- Datum: the chain's middle plane and the axle's axis.
- This wheel turns a lifting chain through 180 degrees at the top of a moving mast. The two strands hang 100 mm apart, centre to centre.
- The leaf chain is 15 mm wide and 15 mm high; the edges of its plates run on the wheel.
- It turns on two 6205 bearings, 25 x 52 x 15 mm, on a fixed axle. The load keeps its direction while the outer rings turn.
- Room: 27 mm to each side of the middle plane, spacers included, and 65 mm above the axis.
- Each strand pulls 5.7 kN, so the wheel carries 11.3 kN at about 10 rpm.
- Greased chain, indoor air, 600 wheels a year.

The strands' spacing fixes the chain's centre line at a radius of 50 mm. Half the chain's height comes off that, so the tread is 85 mm across.

The groove is 18 mm wide, 1.5 mm more than the chain on each side. The flanges are 10 mm thick and 108 mm across, so they stand 11.5 mm over the tread and hold most of the chain's height. Their 54 mm radius clears the 65 mm limit. Overall width is 38 mm, which leaves 8 mm a side for spacers.

A bearing goes into each face, against an 8 mm shoulder between them. Because the outer rings turn under a fixed load, they would creep in a loose seat; the seats are cut 0.01 mm under 52 for a press fit.

The plates' edges press on narrow lines of the tread, so I choose 42CrMo4 over plain steel. The wheel is turned from bar.

The part in OpenSCAD (millimetres):

```openscad
// Sheave. Z runs along the axle's axis from one face; the chain's middle plane is at Z = 19.

$fn = 192;

SEAT_PRESS = 0.01;  // N7 seats, for outer rings that turn under their load
SHEAVE_R = 50;
SHEAVE_W = 38;
SHEAVE_FLANGE = 10;
SHEAVE_BEARING = [25, 52, 15];
CHAIN_D = 15;

seat = SHEAVE_BEARING[1] - SEAT_PRESS;
width = SHEAVE_BEARING[2];
tread = 2 * SHEAVE_R - CHAIN_D;
rim = 2 * SHEAVE_R + 8;

// A round piece, from pairs of diameter and height.
module turned(points) {
    rotate_extrude()
        polygon([for (p = points) [p[0] / 2, p[1]]]);
}

turned([
    [seat + 1, 0],
    [rim, 0],
    [rim, SHEAVE_FLANGE],
    [tread, SHEAVE_FLANGE],
    [tread, SHEAVE_W - SHEAVE_FLANGE],
    [rim, SHEAVE_W - SHEAVE_FLANGE],
    [rim, SHEAVE_W],
    [seat + 1, SHEAVE_W],
    [seat, SHEAVE_W - 0.5],
    [seat, SHEAVE_W - width],
    [seat - 6, SHEAVE_W - width],
    [seat - 6, width],
    [seat, width],
    [seat, 0.5]
]);
```
